A robot vacuum's side brush is turned by the part wanted here, the last in its gearbox. Heights count from the box's outer face, up into the box. The driving pinion is acetal, with 12 teeth, module 0.5, shift +0.3; it lies 11 mm away, between 2.5 and 5.4, and turns at 457 rpm, while the brush needs about 170. An acetal lid supports the part in a bore that narrows from 6.7 mm at 1.85 to 6.54 at -7, and a rib of the case at 5.15 keeps it from rising. The soft brush hub pushes on by hand from below: its 4.2 mm square socket runs from -9.5 to -17.1 and has a groove, 4.9 wide, from -13.2 to -15.3. Torque is 0.03 N m in use and 0.12 in a jam, among hair and grit. The yearly number is 200,000.

Gear, shaft and brush seat are one moulding, so no joint between them has to pass the torque. The pinion and the lid that it runs against are acetal; nylon (PA6) avoids running like on like.

The 11 mm distance leaves 32 teeth beside the pinion's 12, and 457 × 12 / 32 = 171 rpm. Their shift of -0.3 matches the pinion's. The shaft is 6.5 mm across at the gear, tapers by half a degree like the bore, and runs in almost 9 mm of it, which steadies a brush that pulls from the side. A tapered core hole, 3 mm wide at its mouth, keeps the shaft's wall even.

Below it a 4 mm square, 7 mm long, drives the hub. It is solid: in a jam its shear stress is 120 / (0.208 × 4³) = 9 MPa. Two barbs stand 0.4 mm proud and drop into the hub's groove. They slope at both ends, so a hand can push the soft hub on and pull it off. Two slides in the mould form them.

The part in FreeCAD (millimetres):

```python
"""Brush shaft. The last gear, with its shaft and the square that the brush pushes on to."""

import math
import FreeCAD as App
import Part
from FreeCAD import Vector

DRAFT = 0.6  # degrees, wherever no other angle is given
FINE = 0.5
SHIFT = 0.3
BRUSH_OUT_TEETH = 32
BRUSH_LEVELS = ((8.3, 10.8), (5.4, 7.9), (2, 5))
BRUSH_SQUARE, BRUSH_SHAFT_D, BRUSH_BARB = 4, 6.5, 0.4


def polar(r, angle, z=0):
    return Vector(r * math.cos(math.radians(angle)), r * math.sin(math.radians(angle)), z)


def narrowing(length, angle):
    return abs(length) * math.tan(math.radians(angle))


def teeth(module, count, shift, gap_on_x, z):
    """Involute spur teeth, 20 degrees, each thinned for backlash. A tooth, or a gap, lies on the x axis."""
    pitch, pressure = module * count / 2, math.radians(20)
    base, root, tip = pitch * math.cos(pressure), pitch - module * (1.25 - shift), pitch + module * (1 + shift)
    involute = lambda a: math.tan(a) - a
    half = lambda r: math.degrees(module * (math.pi / 2 + 2 * shift * math.tan(pressure) - 0.1) / (2 * pitch) + involute(pressure) - involute(math.acos(min(base / r, 1))))
    foot = base if base > root + 0.1 else root
    middle = (2 * foot + tip) / 3
    edges = []
    for k in range(count):
        mid = (k + gap_on_x / 2) * 360 / count
        point = lambda r, side: polar(r, mid + side * half(r), z)
        if foot > root:
            edges.append(Part.LineSegment(point(root, -1), point(foot, -1)).toShape())
        edges.append(Part.Arc(point(foot, -1), point(middle, -1), point(tip, -1)).toShape())
        edges.append(Part.LineSegment(point(tip, -1), point(tip, 1)).toShape())
        edges.append(Part.Arc(point(tip, 1), point(middle, 1), point(foot, 1)).toShape())
        if foot > root:
            edges.append(Part.LineSegment(point(foot, 1), point(root, 1)).toShape())
        edges.append(Part.LineSegment(point(root, 1), polar(root, mid + 360 / count - half(root), z)).toShape())
    return Part.Face(Part.Wire(edges))


def rounded_square(size, r, z):
    c = size / 2 - r
    centres = [Vector(c, c, z), Vector(-c, c, z), Vector(-c, -c, z), Vector(c, -c, z)]
    edges = []
    for i, centre in enumerate(centres):
        start, middle, end = (centre + polar(r, 90 * i + a) for a in (0, 45, 90))
        following = centres[(i + 1) % 4] + polar(r, 90 * (i + 1))
        edges.append(Part.Arc(start, middle, end).toShape())
        edges.append(Part.LineSegment(end, following).toShape())
    return Part.Wire(edges)


z0, z1 = BRUSH_LEVELS[2]
down = Vector(0, 0, -1)

gear = teeth(FINE, BRUSH_OUT_TEETH, -SHIFT, True, z0 + 0.1).extrude(Vector(0, 0, z1 - z0 - 0.1))

length = z0 + 0.1 + 9.5
rod = Part.makeCone(BRUSH_SHAFT_D / 2, BRUSH_SHAFT_D / 2 - narrowing(length, 0.5), length, Vector(0, 0, z0 + 0.1), down)

inset = narrowing(16.5 - 9.5, 0.5)
square = Part.makeLoft([
    rounded_square(BRUSH_SQUARE, 0.6, -9.5),
    rounded_square(BRUSH_SQUARE - 2 * inset, 0.6 - inset, -16.5),
], True, True)

# barbs, which snap into a groove of the soft hub
right = [(BRUSH_SQUARE / 2 - 0.2, -13), (BRUSH_SQUARE / 2 + BRUSH_BARB, -13.6), (BRUSH_SQUARE / 2 - 0.2, -15.6)]
corners = [Vector(x, -1.2, z) for x, z in right] + [Vector(-x, -1.2, z) for x, z in reversed(right)]
barbs = Part.Face(Part.makePolygon(corners + corners[:1])).extrude(Vector(0, 2.4, 0))

shaft = gear.multiFuse([rod, square, barbs])

bore = Part.makeCone(1.5 + narrowing(1, DRAFT), 1.5 - narrowing(z1 + 8, DRAFT), z1 + 1 + 8, Vector(0, 0, z1 + 1), down)
shaft = shaft.cut(bore).removeSplitter()

result = shaft
Part.show(result)
```
